Design the link that turns a ride pod from its reducer. The faces it joins are 87 mm apart on one axis. The reducer's flange has a 40 mm centring bore, eight M8 threads, 17 mm deep, on a 63 mm circle starting at 22.5°, and two 8 mm dowels at 0° and 180° that stand 10 mm proud. The pod's hub plate has a 104 mm centring recess, eight M8 screws on an 86 mm circle starting at 0°, and four holes of 6.05 mm, 7 mm deep, on a 90 mm circle starting at 22.5°. The link is fixed to the reducer first; the hub screws then come from inside the pod. It passes 900 N m in both directions and carries half of pod and rider, about 1.3 kN. One per machine, twelve a year.

Everything here must run true to one axis, so I turn it from C45 bar: a cylinder of 103.8 mm that enters the hub recess, with a 40 mm spigot, 5 mm long, for the reducer.

At the reducer the spigot alone does the centring. The dowels there therefore stand in radial slots, 8.05 mm wide and 10 mm long, and take only torque: 900 N m / 31.5 mm / 2 = 14.3 kN each, or about 180 MPa on 8 × 10 mm of steel. At the hub end four 6 mm dowels, pressed into the shaft, take 5 kN each and slide into the plate's holes.

The reducer screws go in from the hub end. Deep 14 mm counterbores leave 24.5 mm under their heads, so ordinary M8 × 40 screws serve. The hub's M8 threads are 16 mm deep and lie between those counterbores. A 24 mm bore runs right through.

The part in build123d (millimetres):

```python
"""Pitch shaft."""

import math
from collections import namedtuple
from functools import cache
from build123d import *

SEAT_PLATE, SKIM, RING_SEAT = 20, 1.5, 3.5
SEAT_T = SEAT_PLATE - SKIM - RING_SEAT
Ring = namedtuple("Ring", "bore od width track inner_pcd outer_pcd relief web web_d")  # sizes of the yaw drive's bearing and hub; used here only to give the output screws the same grip as in that hub
YAW_RING = Ring(90, 210, 25, 147.5, 112, 187, 160, 10, 136)
HUB_SPIGOT = 3.5
DOWEL = 8
DOWEL_L = 20
HUB_DOWEL = 6
HUB_DOWEL_L = 16
HUB_DOWEL_OUT = 6
DOWEL_SLOT_W, DOWEL_SLOT_L, DOWEL_SLOT_DEEP = DOWEL + 0.05, DOWEL + 2, DOWEL_L / 2 + 2
OUT_BORE = 40
OUT_PCD = 63
OUT_BOLTS = 8
OUT_REACH = 29
TRUSS_T = 8
FORK_GAP = 44
FORK_T = FORK_GAP + 2 * TRUSS_T
FORK_X = 645
HUB_X = 550
HUB_T = 12
HUB_RECESS = 3
HUB_PILOT = 104
HUB_PCD = 86
HUB_BOLTS = 8
CLEAR = {3: 3.4, 4: 4.5, 5: 5.5, 6: 6.6, 8: 9, 10: 11, 12: 13.5, 16: 17.5}
CORE = {3: 2.5, 4: 3.3, 5: 4.2, 6: 5, 8: 6.8, 10: 8.5, 12: 10.2, 16: 14}
PITCH = {3: 0.5, 4: 0.7, 5: 0.8, 6: 1, 8: 1.25, 10: 1.5, 12: 1.75, 16: 2}
DOWN = (Align.CENTER, Align.CENTER, Align.MAX)
CUT = Mode.SUBTRACT
OVER = Rot(180, 0, 0)


def sin(a):
    return math.sin(math.radians(a))


def cos(a):
    return math.cos(math.radians(a))


def polar(r, a, aside=0):
    return r * cos(a) - aside * sin(a), r * sin(a) + aside * cos(a)


def circle_of(pcd, count, start=0):
    return [polar(pcd / 2, start + 360 * k / count) for k in range(count)]


OUT_HOLES = circle_of(OUT_PCD, OUT_BOLTS, 22.5)
OUT_DOWELS = circle_of(OUT_PCD, 2)
HUB_HOLES = circle_of(HUB_PCD, HUB_BOLTS)
HUB_DOWELS = circle_of(HUB_PCD + 4, 4, 22.5)


def turned(points, edge=0.5):
    """The half section of a round piece, as radius and height, with its outer corners broken."""
    corners, out = [Vector(p) for p in points], []
    for before, point, after in zip(corners[-1:] + corners, corners, corners[1:] + corners[:1]):
        a, b = (point - before).normalized(), (after - point).normalized()
        out += [point - a * edge, point + b * edge] if edge and point.X > 0 and a.cross(b).Z > 0.99 else [point]
    with BuildSketch(Plane.XZ) as sketch:
        Polygon(*[(p.X, p.Y) for p in out], align=None)
    return sketch.sketch


def drilled(d, depth):
    """A blind hole with its drill's point, downward from each current location."""
    Cylinder(d / 2, depth, align=DOWN, mode=CUT)
    with Locations((0, 0, -depth)):
        Cone(0, d / 2, 0.3 * d, align=DOWN, mode=CUT)


def tapped(m, depth):
    """A blind thread, downward from each current location."""
    Cylinder(m / 2, depth, align=DOWN, mode=CUT)
    drilled(CORE[m], depth + 3 * PITCH[m])


def hub_face(ring):
    return ring.web + ring.width + SEAT_T - OUT_REACH


def dowel_slots():
    """The spigot alone centres a piece on a reducer's flange; the two dowels stand in radial slots and take only torque."""
    with BuildSketch() as slots:
        with Locations(*OUT_DOWELS):
            SlotOverall(DOWEL_SLOT_L, DOWEL_SLOT_W)
    return slots.sketch


FORK_OUT = FORK_X + FORK_T / 2
HUB_FACE = HUB_X + HUB_T - HUB_RECESS
SHAFT_L = FORK_OUT - OUT_REACH - HUB_FACE
SHAFT_GRIP = hub_face(YAW_RING) + HUB_SPIGOT  # under the heads of the output screws


@cache
def make_pitch_shaft():
    fit, pilot = HUB_PILOT / 2 - 0.08, OUT_BORE / 2 - 0.015
    with BuildPart() as shaft:
        revolve(turned([(12, 0), (fit, 0), (fit, SHAFT_L), (pilot, SHAFT_L), (pilot, SHAFT_L + 5), (12, SHAFT_L + 5)]), Axis.Z)
        with Locations(*[Pos(*p) * OVER for p in OUT_HOLES]):
            CounterBoreHole(CLEAR[8] / 2, 14 / 2, SHAFT_L - SHAFT_GRIP, SHAFT_L)
        with Locations(*[Pos(*p) * OVER for p in HUB_HOLES]):
            tapped(8, 16)
        extrude(Pos(0, 0, SHAFT_L) * dowel_slots(), -DOWEL_SLOT_DEEP, mode=CUT)
        with Locations(*[Pos(*p) * OVER for p in HUB_DOWELS]):
            drilled(HUB_DOWEL, HUB_DOWEL_L - HUB_DOWEL_OUT + 0.5)
    return shaft.part


result = make_pitch_shaft()
```
